Under each arm of a spraying drone hangs a motor controller, in the rotor's downwash. Design its housing, open at the top. Datum: centre of the rim; x outboard along the arm, z up.

- Board: 120 x 52 x 1.6 mm, M3 holes at x −38 and 52, y ±20. Transistors heat its underside under two 12 x 34 x 1 mm thermal pads, long side across, at x 14.5 and 37.5. The pads work squeezed to 0.8 mm. Allow 30 W in hover.
- Lid: 132 x 74 mm, on a gasket with a 123 x 52 mm opening, M3 screws at x −56, −12 and 56, y ±31.
- Lamp: shines downward at x −52 through a lens glued outside, 16 x 36 mm.
- One pressure vent, M10 x 1 with a 6 mm thread, on any side wall.

It must hold IP67 through hosing and pesticide. In flight nothing limits the space below, but the front arms fold back beside the rear landing legs: keep the housing within 35 mm below its rim. We make 80,000 a year.

Heat must leave through a sealed wall, so the housing is itself the heat sink. Die-cast A380 gives fins, posts and screw bosses in one shot; only threads are cut afterwards. Paint keeps the spray off.

The body is 130 x 72 x 30 mm with 2.2 mm walls leaning 1.5° for the die. The board stands on 7 mm posts. Two pedestals rise 6.2 mm beneath the transistors, which leaves exactly the 0.8 mm for the squeezed pads. Solid, they would be over 8 mm thick and prone to pores, so I core them from outside between the fins and leave 2.9 mm. Seven fins, 4 mm high, run lengthwise underneath in the downwash.

A 12 mm deep band widens the rim to 132 x 74 mm, to match the lid and give the gasket more land. Six bosses inside take its screws.

The vent goes in a side wall at x 42, on a local pad thickened inward for its thread. The lamp has a 10 x 28 mm window, which the lens covers all round.

The model, in CadQuery:

```python
"""Controller case."""

import math
import cadquery as cq

DOWN = (0, 0, -1)
PITCH = {3: 0.5, 10: 1}
PANEL_D = 10
CASE_L = 130
CASE_W = 72
CASE_H = 30
CASE_WALL = 2.2
FIN_H = 4
CASE_SCREWS = [(x, y) for x in (-56, -12, 56) for y in (-31, 31)]
BOARD_SCREWS = [(x, y) for x in (-38, 52) for y in (-20, 20)]
BOARD_LIFT = 7
LAMP_X = -52
CASE_BAND, CASE_VENT_X, CASE_VENT_Z = 12, 42, -18
HEAT_X = (14.5, 37.5)
PAD_FIT = 0.8


def sin(degrees):
    return math.sin(math.radians(degrees))


def cos(degrees):
    return math.cos(math.radians(degrees))


def mirrored(half):
    """Completes an outline that is symmetric about its x axis."""
    return half + [(x, -y) for x, y in half[::-1]]


def oblong(w, h, r=0):
    sketch = cq.Sketch().rect(w, h)
    return sketch.vertices().fillet(r) if r else sketch


def pad(sketch, z0, z1, draft, at=((0, 0),)):
    """Extrudes a sketch from z0 to z1 at each point; it narrows by the draft on the way."""
    return cq.Workplane("XY", origin=(0, 0, z0)).pushPoints(list(at)).placeSketch(sketch).extrude(z1 - z0, taper=draft)


def drill(body, holes):
    """Cuts tapped holes, each given as (at, along, d, depth)."""
    for at, along, d, depth in holes:
        core, deep = d - PITCH[d], depth + 2.5 * PITCH[d]
        profile = [(0, 0), (d / 2, 0), (d / 2, depth), (core / 2, depth), (core / 2, deep), (0, deep + 0.3 * core)]
        tool = cq.Workplane("XZ").polyline(profile).close().revolve(360, (0, 0, 0), (0, 1, 0))
        body = body.cut(cq.Workplane(obj=tool.val().moved(cq.Plane(origin=at, normal=along).location)))
    return body


CASE_FLOOR = CASE_WALL - CASE_H
CASE_HOLES = [((x, y, 0), DOWN, 3, 8.5) for x, y in CASE_SCREWS] + [((x, y, CASE_FLOOR + BOARD_LIFT), DOWN, 3, 5.5) for x, y in BOARD_SCREWS]
VENT_SEAT, VENT_WAY = (CASE_VENT_X, -CASE_W / 2 - 1 - CASE_VENT_Z * sin(1.5), CASE_VENT_Z), (0, -cos(1.5), -sin(1.5))  # square to the drafted pad
VENT_HOLES = [(VENT_SEAT, tuple(-v for v in VENT_WAY), PANEL_D, 8.5)]


def case_room(z):
    """The opening between the screw bosses at height z, drafted from the rim."""
    inset = -z * math.tan(math.radians(1.5))
    x1, y1, (a, b, c), boss = CASE_L / 2 - CASE_WALL - inset, CASE_W / 2 - CASE_WALL - inset, sorted({x for x, _ in CASE_SCREWS}), 3.2 + inset
    y0 = CASE_SCREWS[1][1] - boss
    points = mirrored([(-x1, y0), (a + boss, y0), (a + boss, y1), (b - boss, y1), (b - boss, y0), (b + boss, y0), (b + boss, y1), (c - boss, y1), (c - boss, y0), (x1, y0)])
    corners = [cq.Vector(x, y, 0) for x, y in points]
    path = cq.Workplane("XY", origin=(0, 0, z))
    for i, p in enumerate(corners):
        u = (corners[i - 1] - p).normalized()
        v = (corners[(i + 1) % len(corners)] - p).normalized()
        # corners of the room tighten with depth, those round the bosses widen
        r = 2.5 - inset if u.cross(v).z > 0 else 2.5 + inset
        start, middle, end = p + u * r, p + (u + v) * (r * (1 - math.sqrt(0.5))), p + v * r
        path = path.lineTo(start.x, start.y) if i else path.moveTo(start.x, start.y)
        path = path.threePointArc((middle.x, middle.y), (end.x, end.y))
    return path.close().val()


def case_blank():
    blank = pad(oblong(CASE_L, CASE_W, 6), 0, -CASE_H, 1.5).faces("<Z").edges().fillet(3)
    # a band round the rim, and a pad below it on each side
    blank = blank.union(pad(oblong(CASE_L + 2, CASE_W + 2, 6), 0, -CASE_BAND, 1.5))
    blank = blank.union(pad(oblong(18, CASE_W + 2), 0, CASE_VENT_Z - 8, 1.5, [(CASE_VENT_X, 0)]))

    room = cq.Workplane(obj=cq.Solid.makeLoft([case_room(0), case_room(CASE_FLOOR)], True))
    blank = blank.cut(room.faces("<Z").edges().fillet(1))

    blank = blank.union(pad(cq.Sketch().circle(7 / 2), CASE_FLOOR, CASE_FLOOR + BOARD_LIFT, 3, BOARD_SCREWS))
    blank = blank.union(pad(oblong(98, 2.2, 1), -CASE_H, -CASE_H - FIN_H, 3, [(9, 8 * k) for k in range(-3, 4)]))

    blank = blank.cut(pad(oblong(10, 28, 3), CASE_FLOOR, -CASE_H, 5, [(LAMP_X, 0)]))
    blank = blank.union(pad(oblong(17, 4.5, 1.5), CASE_FLOOR, CASE_VENT_Z + 8, 1.5, [(CASE_VENT_X, 3.5 - CASE_W / 2)]))  # for the vent's thread
    # under the transistors, cored between the fins
    blank = blank.union(pad(oblong(13.5, 37, 2), CASE_FLOOR, CASE_FLOOR + BOARD_LIFT - PAD_FIT, 5, [(x, 0) for x in HEAT_X]))
    return blank.cut(pad(oblong(8.5, 5.2, 1.5), -CASE_H, 5.5 - CASE_H, 5, [(x, y) for x in HEAT_X for y in (-12, -4, 4, 12)]))


result = drill(case_blank(), CASE_HOLES + VENT_HOLES)
```
